We need the piece that ties a front castor of an indoor delivery robot to its suspension arm. The datum is the arm's pivot, seen from above, in mm.

The arm offers a flat seat 32 wide, from 32 before the pivot to 20 behind it. It has M5 threads 9 to each side of its middle, 22 before and 8 behind the pivot. The castor's swivel axis is 80 before the pivot and 26 inboard. Its top plate, 60 x 60 x 2, has four 5.5 holes at 48 pitch and lies level with the seat. Your part lies on both. The wheel trails 20 and swivels all round.

Allow 480 N upward at the wheel, sills included. Floors are mopped. Each robot has one on the left and one on the right, in mirrored positions: 2,000 a year.

Seat and castor plate lie in one plane, so a flat plate does the job. Drilled and tapped right through, it can be turned over for the other side, and one part number serves both.

The worst position is the wheel trailing forward, 100 mm before the pivot. The front screws are 22 mm before it, so the plate bends there under 480 N x 78 mm = 37 N m. It is 34 mm wide, less two 5.5 mm holes. At 8 mm thickness the modulus is 23 x 8² / 6 = 245 mm³, and the stress 153 MPa. The 26 mm offset adds 12 N m of twist, some 30 MPa in shear: about 160 MPa together, against a yield of 235 MPa. At 6 mm, bending alone would give 271 MPa.

I cut it from S235 by laser and zinc-plate it against mop water. The castor's four screws find M5 threads in the plate itself, so no nuts are needed.

The model, in FreeCAD:

```python
"""Castor carrier. Reaches forward from the arm to a front castor. Drawn for the right, over the pivot; the left one is turned over."""

import math
import FreeCAD as App
import Part
from FreeCAD import Vector

M5_CLEAR = 5.5
ARM_X = 156
ARM_W = 32
PIVOT_Y = -120
ARM_NOSE = -32
ARM_PAD = 20
CARRIER_T = 8
CARRIER_SCREWS = [(x, y) for x in (-9, 9) for y in (-22, 8)]
FRONT_CASTOR = (130, -200)
CASTOR_PLATE = 60
CASTOR_PITCH = 48
CASTOR_SCREWS = [(x * CASTOR_PITCH / 2, y * CASTOR_PITCH / 2) for x in (-1, 1) for y in (-1, 1)]


def outline(corners):
    """A polygon with round corners (u, v, radius), counter-clockwise."""
    count = len(corners)
    points = [Vector(u, v, 0) for u, v, _ in corners]
    ways = [(points[(k + 1) % count] - points[k]).normalize() for k in range(count)]
    ends = []
    for k, (point, corner) in enumerate(zip(points, corners)):
        before, after = ways[k - 1], ways[k]
        radius = corner[2]
        half = math.acos(before.dot(after)) / 2
        crest = point + (after - before).normalize() * (radius * (1 / math.cos(half) - 1))
        reach = radius * math.tan(half)
        ends.append((point - before * reach, crest, point + after * reach))
    edges = []
    for k, (start, crest, end) in enumerate(ends):
        edges.append(Part.Arc(start, crest, end).toShape())
        edges.append(Part.LineSegment(end, ends[(k + 1) % count][0]).toShape())
    return Part.Face(Part.Wire(edges))


def holes(piece, points, diameter):
    """Drills the piece at points, right through its thickness."""
    return piece.cut([Part.makeCylinder(diameter / 2, CARRIER_T + 2, Vector(u, v, -1)) for u, v in points])


def shifted(points, *origins):
    return [(x + u, y + v) for x, y in origins for u, v in points]


x, y = FRONT_CASTOR[0] - ARM_X, FRONT_CASTOR[1] - PIVOT_Y
half, side = CASTOR_PLATE / 2 + 2, ARM_W / 2 + 1
carrier = outline([
    (x - half, y - half, 6),
    (x + half, y - half, 6),
    (side, y + half, 30),
    (side, ARM_PAD - 2, 4),
    (-side, ARM_PAD - 2, 4),
    (-side, ARM_NOSE + 2, 12),
    (x - half, y + half, 6),
]).extrude(Vector(0, 0, CARRIER_T))
carrier = holes(carrier, CARRIER_SCREWS, M5_CLEAR)
carrier = holes(carrier, shifted(CASTOR_SCREWS, (x, y)), 5)

result = carrier
Part.show(result)
```
